A glossy panel is wanted for the top of a pocket quadcopter, where it is seen first and handled most; 200,000 a year. With z from the ground and the origin on the craft's centre, it drops into a recess 19.7 mm square with 3.1 mm corner radii, whose ledge follows a sphere of radius 38.4 that would peak at z 23.9 and is open in the middle over 16.5 mm, and four 1.35 mm holes at (±7.9, ±7.9) run down to flat pads facing the inside at z 20.7. A 2.4 GHz aerial wire circles below at radius 6.5 with its top at z 23.15, so the panel must neither touch nor screen it, and it must stay on in a 1 m fall.

The aerial rules out metal, and the fall asks for toughness, so the panel is black PC, with its gloss from a polished cavity. It is 19.5 mm square, which leaves 0.1 mm all round.

It is 1.0 mm thick and domed like its ledge. At the aerial's radius the underside is at z 23.35, 0.2 mm above the wire. The top edge is rounded by 0.3 mm.

Four pegs pass through the holes, each 1.2 mm wide, with two flats that leave it 0.6 mm thick. A solid 1.2 mm peg would be twice the usual limit of about 0.6 mm on a 1.0 mm wall, and would leave a sink mark in the gloss. As moulded the pegs stand 1.85 mm beyond the pads. Heat forms that length into heads 1.9 mm across and 0.45 mm high, too wide for the 1.35 mm holes. This needs no screws or glue. Each peg's section is 0.69 mm², which at PC's 60 N/mm² bears about 40 N, ample in a fall for a panel of under 0.5 g.

The part in build123d (millimetres):

```python
"""Roof panel."""

import math
from functools import cache
from build123d import *

shoulder_z = 18.2
roof_z = 24.5
roof_r = 39
panel_size, panel_corner, panel_proud, panel_wall, panel_edge = 19.5, 3, 0.4, 1.0, 0.3
peg_at = 7.9
peg_d = 1.2
peg_thick = 0.6  # across the flats; a thicker root would leave a sink mark in the gloss
peg_pad_z = 20.7
peg_head_d = 1.9
peg_head_h = 0.45
ledge_drop = panel_wall - panel_proud


def polar(r, angle):
    return r * math.cos(math.radians(angle)), r * math.sin(math.radians(angle))


def level(z):
    return Plane.XY.offset(z)


def turned(profile, start=0, end=360):
    """A body of revolution about Z through (r, z) corners, from one angle to another."""
    with BuildPart() as body:
        with BuildSketch(Plane((0, 0, 0), x_dir=(*polar(1, start), 0), z_dir=(*polar(1, start - 90), 0))):
            Polygon(*profile, align=None)
        revolve(axis=Axis.Z, revolution_arc=end - start)
    return body.part


def roof(drop):
    """The sphere of the roof, lowered by drop."""
    with BuildPart() as ball:
        with Locations((0, 0, roof_z - roof_r)):
            Sphere(roof_r - drop, rotation=(0, 90, 0))
    return ball.part


def square_post(size, corner, z0=shoulder_z - 1, z1=roof_z + 2):
    with BuildPart() as post:
        with BuildSketch(level(z0)):
            RectangleRounded(size, size, corner)
        extrude(amount=z1 - z0)
    return post.part


@cache
def make_roof_panel(staked=True):
    """With its pegs staked, or as it leaves the mould."""
    with BuildPart() as panel:
        add(square_post(panel_size, panel_corner))
        add(roof(-panel_proud), mode=Mode.INTERSECT)
        fillet(panel.faces().filter_by(GeomType.SPHERE).edges(), panel_edge)
        add(roof(ledge_drop), mode=Mode.SUBTRACT)
        # Pegs with two flats; as moulded, each holds as much plastic beyond its pad as its round head takes
        root_z = roof_z - roof_r + math.sqrt((roof_r - ledge_drop) ** 2 - 2 * peg_at ** 2)
        section = (peg_thick * math.sqrt(peg_d ** 2 - peg_thick ** 2) + peg_d ** 2 * math.asin(peg_thick / peg_d)) / 2
        r, tip_z = peg_d / 2, peg_pad_z - peg_head_h * math.pi * peg_head_d ** 2 / 4 / section
        head = [(0, peg_pad_z - peg_head_h), (peg_head_d / 2, peg_pad_z - peg_head_h), (peg_head_d / 2, peg_pad_z), (0, peg_pad_z)]
        neck = [(0, peg_pad_z - peg_head_h / 2), (r, peg_pad_z - peg_head_h / 2)]
        stud = [(0, tip_z), (r - 0.2, tip_z), (r, tip_z + 0.3)]
        flats = Solid.make_box(peg_thick, 2 * peg_d, roof_z, Plane((-peg_thick / 2, -peg_d, 0)))
        peg = turned([*(neck if staked else stud), (r, root_z + panel_wall / 2), (0, root_z + panel_wall / 2)]) & flats
        with GridLocations(2 * peg_at, 2 * peg_at, 2, 2):
            add(peg)
            if staked:
                add(turned(head))
    return panel.part


result = make_roof_panel()
```
